This housing swings about a robot's bend axis (y) and carries the tool's reducer on an axis pointing forward (x). The origin is where the axes cross.

- Bend reducer: radius 91 mm up to y = −95, where it bears; 148 mm spigot, 3 mm long; sixteen M6 screws on a 166 mm circle, 20° apart with the gap at +x; 3.0 kN m peak.
- Tool reducer, on a cover plate that bears at x = 138; same screw circle about x, with the gap at −y. Four more M6 screws and a 6 mm pin hold the plate, 36.5 mm from the third gear's axis.
- Spur gears, module 2, 14 mm wide, from x = 122: 50, 26 and 26 teeth at y = 0, −76 and −128. The second runs on a 12 mm pin.
- The third gear's shaft: 17 × 35 × 10 mm bearings at x = 50 to 60 and 105 to 115.
- A shaft on y: the same bearing at y = −175 to −165. Mitre gears, 59 mm across, join both shafts at y = −128.
- Wrist body, which the housing swings round by 125° each way: 98 mm radius about y at its lower end, y = −48, 106 mm from y = −40 and 110 mm at most higher up, with a neck about 85 mm wide toward −x.
- Two M10 mastering cartridges in the rim about x, at x = 129: one at +y, one 20° from it toward −z.

A 210 kg payload acts at x = 455, 270 mm off axis. 300 a year.

The housing has to reach round the bend reducer, so all load passes through a neck between that reducer and the gears. The neck is 86 mm wide and starts at x = 97, 6 mm clear of the reducer's 91 mm radius. At its foot, up to y = −85, the boss round the third gear's shaft leaves only 2 mm. Behind the middle gear's pocket it keeps a 23 mm web, with rims beside the pocket.

With the payload held sideways, 2,060 N at about 340 mm bends this section, and the 270 mm offset adds to it: about 80 MPa in all. Moves multiply that, so I choose ductile iron over cast aluminium.

A sand core package forms the hollow for the mitres. A sharp lower edge on the hollow, at 48 mm radius and y = −165, would come within 2 mm of the hub's sloping outside, which is too thin to cast in iron. So the core has a 10 mm chamfer there: it leaves nearly 9 mm and clears the mitres. Milling from two sides does nearly all the rest. Three pockets 18 mm deep take the spur gears. One bore holds both bearings of the third gear's shaft in line, and a groove at x = 115 takes a circlip against the mitre's thrust.

CAD program (FreeCAD, mm):

```python
"""Swing housing."""

import math

import FreeCAD as App
import Part
from FreeCAD import Vector

STOCK = 3  # left on a casting where it is machined
LEAD = 1  # lead-in chamfer of seats and pilots
PILOT_PLAY = 0.12  # of a large pilot in a milled seat
SNUG = 0.02  # interference of a bearing's outer ring in this housing
PITCH = {6: 1, 10: 1.5}
DRILL_POINT = 140
WAYS = {"+X": ((1, 0, 0), (0, 1, 0)), "+Y": ((0, 1, 0), (1, 0, 0))}


def plane(origin, z_dir, x_dir):
    z, x = Vector(*z_dir), Vector(*x_dir)
    return App.Placement(Vector(*origin), App.Rotation(x, z.cross(x), z, "ZXY"))


def facing(way, x=0, y=0, z=0):
    """The plane through a point whose normal points that way."""
    return plane((x, y, z), *WAYS[way])


def shifted(on, u, v, w):
    return on * App.Placement(Vector(u, v, w), App.Rotation())


def polar(r, angle):
    return r * math.cos(math.radians(angle)), r * math.sin(math.radians(angle))


def rod(on, d, z0, z1):
    """A cylinder on a plane's normal."""
    cylinder = Part.makeCylinder(d / 2, z1 - z0)
    cylinder.Placement = shifted(on, 0, 0, z0)
    return cylinder


def spun(profile, on):
    """The solid of an outline of (radius, height) points about a plane's normal."""
    points = [Vector(r, 0, z) for r, z in profile]
    face = Part.Face(Part.makePolygon(points + points[:1]))
    solid = face.revolve(Vector(0, 0, 0), Vector(0, 0, 1), 360)
    solid.Placement = on
    return solid


def outline(points):
    """A face from corners (u, v) or (u, v, radius)."""
    places = [Vector(p[0], p[1], 0) for p in points]
    corners = []
    for k, p in enumerate(places):
        if len(points[k]) < 3:
            corners.append([p])
            continue
        radius = points[k][2]
        a = (places[k - 1] - p).normalize()
        b = (places[(k + 1) % len(places)] - p).normalize()
        half = a.getAngle(b) / 2
        reach = radius / math.tan(half)
        middle = p + (a + b).normalize() * (radius / math.sin(half) - radius)
        corners.append([p + a * reach, middle, p + b * reach])
    edges = []
    for k, corner in enumerate(corners):
        edges.append(Part.LineSegment(corners[k - 1][-1], corner[0]).toShape())
        if len(corner) == 3:
            edges.append(Part.Arc(*corner).toShape())
    return Part.Face(Part.Wire(edges))


def seat(on, d, depth, lead=False):
    """A milled round face, pocket or bore. Its floor lies in the plane, and metal stands up to depth above it.
    lead: whether its mouth is chamfered."""
    if not lead:
        return rod(on, d, 0, depth)
    r = d / 2
    return spun([(0, 0), (r, 0), (r, depth - LEAD), (r + LEAD, depth), (0, depth)], on)


def drilled(on, points, d, full, drill, depth):
    """Drilled holes that start in the plane, opened to d as far as full."""
    r, core = d / 2, drill / 2
    tip = depth + core / math.tan(math.radians(DRILL_POINT / 2))
    profile = [(0, 0), (r, 0), (r, -full), (core, -full), (core, -depth), (0, -tip)]
    return [spun(profile, shifted(on, u, v, 0)) for u, v in points]


def tapped(on, points, size, deep):
    return drilled(on, points, size, deep, size - PITCH[size], deep + 3 * PITCH[size])


def reamed(on, points, d, deep):
    return drilled(on, points, d, deep, d - 0.2, deep + 1)


def seat_for(radius):
    """The milled seat that takes a reducer's pilot."""
    return 2 * radius + PILOT_PLAY


def flipped(points):
    """The same places, seen from the opposite side."""
    return [(u, -v) for u, v in points]


def spaced(r, angles):
    return [polar(r, a) for a in angles]


# The hand's reducer
RIM, SPIGOT = 91, 74  # radii
FLANGE = 49
CASE_POINTS = spaced(83, range(30, 331, 20))

BEARINGS = {"6003": (17, 35, 10)}
HOUSING = {name: outside - SNUG for name, (_, outside, _) in BEARINGS.items()}  # N6 bores, warmed for fitting; all bearings are sealed, with C3 play
SHIM = 1  # behind a mitre: it carries the thrust, and is chosen on assembly to set the backlash
CIRCLIP_GROOVE = 1.6
LAY_CIRCLIP = 37
MODULE = 2
HAND_PINION, HAND_IDLER, HAND_WHEEL = (teeth * MODULE / 2 for teeth in (26, 26, 50))  # pitch radii
MITRE_BACK = 36
A5_FACE = -46
BEND_AXIS, WRIST_AXIS = facing("+Y"), facing("+X")
SWING_FACE = A5_FACE - FLANGE
IDLER_Y = -HAND_WHEEL - HAND_IDLER
LAY_Y = IDLER_Y - HAND_IDLER - HAND_PINION
HAND_BACK = 113
HAND_FLOOR = 120
HAND_FRONT = 138
KEEL = 43
BELLY = LAY_Y - MITRE_BACK - SHIM
LAY_BEARINGS = (50, HAND_FLOOR - 15)
LAY_CIRCLIP_AT = LAY_BEARINGS[1] + BEARINGS["6003"][2]  # it takes the lay mitre's thrust
A6_CASE_POINTS = [(-u, v) for u, v in CASE_POINTS]  # on the plane that faces +x
KEEL_SCREWS = [(LAY_Y + u, v) for u, v in spaced(36.5, (70, 140, 220, 290))]
KEEL_DOWEL = (LAY_Y - 36.5, 0)
SWING_CARTRIDGES = [plane((129, *polar(RIM, a)), (0, *polar(1, a)), (1, 0, 0)) for a in (0, -20)]


def swing_casting():
    r, lay = RIM, facing("+X", y=LAY_Y)
    hub = outline([(0, SWING_FACE + STOCK), (r, SWING_FACE + STOCK), (r, SWING_FACE - 20, 8), (60, BELLY + 10, 30), (34, BELLY - 18, 12), (0, BELLY - 18)])
    hollow = [(0, BELLY), (38, BELLY), (48, BELLY + 10), (48, SWING_FACE + 10), (0, SWING_FACE + 10)]  # its lower edge is chamfered, to leave the hub's slope a wall that can be cast
    web = outline([(20, LAY_Y), (HAND_FRONT + STOCK, LAY_Y), (HAND_FRONT + STOCK, -30), (HAND_BACK, -30), (HAND_BACK, -44), (97, -56), (97, SWING_FACE), (20, SWING_FACE)])
    web.translate(Vector(0, 0, -KEEL))

    body = hub.revolve(Vector(0, 0, 0), Vector(0, 1, 0), 360)
    for piece in (
        spun([(0, HAND_BACK), (r - 11, HAND_BACK), (r, HAND_FLOOR), (r, HAND_FRONT + STOCK), (0, HAND_FRONT + STOCK)], WRIST_AXIS),
        rod(lay, 2 * KEEL, 20, HAND_FRONT + STOCK),
        web.extrude(Vector(0, 0, 2 * KEEL)),
    ):
        body = body.fuse(piece)
    body = body.removeSplitter()
    for tool in (spun(hollow, BEND_AXIS), rod(BEND_AXIS, 2 * r + 4, SWING_FACE + STOCK, -60), rod(lay, 28, 30, 150)):
        body = body.cut(tool)
    return body.removeSplitter()


SWING_TOP, HAND_FACE = facing("+Y", y=SWING_FACE), facing("+X", HAND_FRONT)
SWING_SEATS = [
    seat(SWING_TOP, 2 * RIM + 4, STOCK),
    seat(facing("+Y", y=SWING_FACE - 4), seat_for(SPIGOT), 4),
    seat(facing("+Y", y=BELLY - 12), 25, 12),
    seat(facing("+Y", y=BELLY - 10), HOUSING["6003"], 10),
    seat(HAND_FACE, 2 * RIM + 6, STOCK),
    seat(facing("+X", HAND_FRONT, LAY_Y + 16), 132, STOCK),
    *[seat(facing("+X", HAND_FLOOR, y), 2 * radius + 8, HAND_FRONT - HAND_FLOOR) for y, radius in ((0, HAND_WHEEL), (IDLER_Y, HAND_IDLER), (LAY_Y, HAND_PINION))],
    seat(facing("+X", LAY_BEARINGS[0], LAY_Y), HOUSING["6003"], HAND_FLOOR - LAY_BEARINGS[0], lead=True),
    rod(facing("+X", LAY_CIRCLIP_AT, LAY_Y), LAY_CIRCLIP, 0, CIRCLIP_GROOVE),
]
SWING_HOLES = [
    *tapped(SWING_TOP, flipped(CASE_POINTS), 6, 13),
    *tapped(HAND_FACE, A6_CASE_POINTS, 6, 13),
    *tapped(HAND_FACE, KEEL_SCREWS, 6, 12),
    *reamed(HAND_FACE, [KEEL_DOWEL], 6, 9),
    *reamed(facing("+X", HAND_FLOOR), [(IDLER_Y, 0)], 12, 16),
    *[hole for on in SWING_CARTRIDGES for hole in tapped(on, [(0, 0)], 10, 15)],
]

part = swing_casting()
for tool in SWING_SEATS:
    part = part.cut(tool)
part = part.removeSplitter()
for tool in SWING_HOLES:
    part = part.cut(tool)

result = part.removeSplitter()
Part.show(result)
```
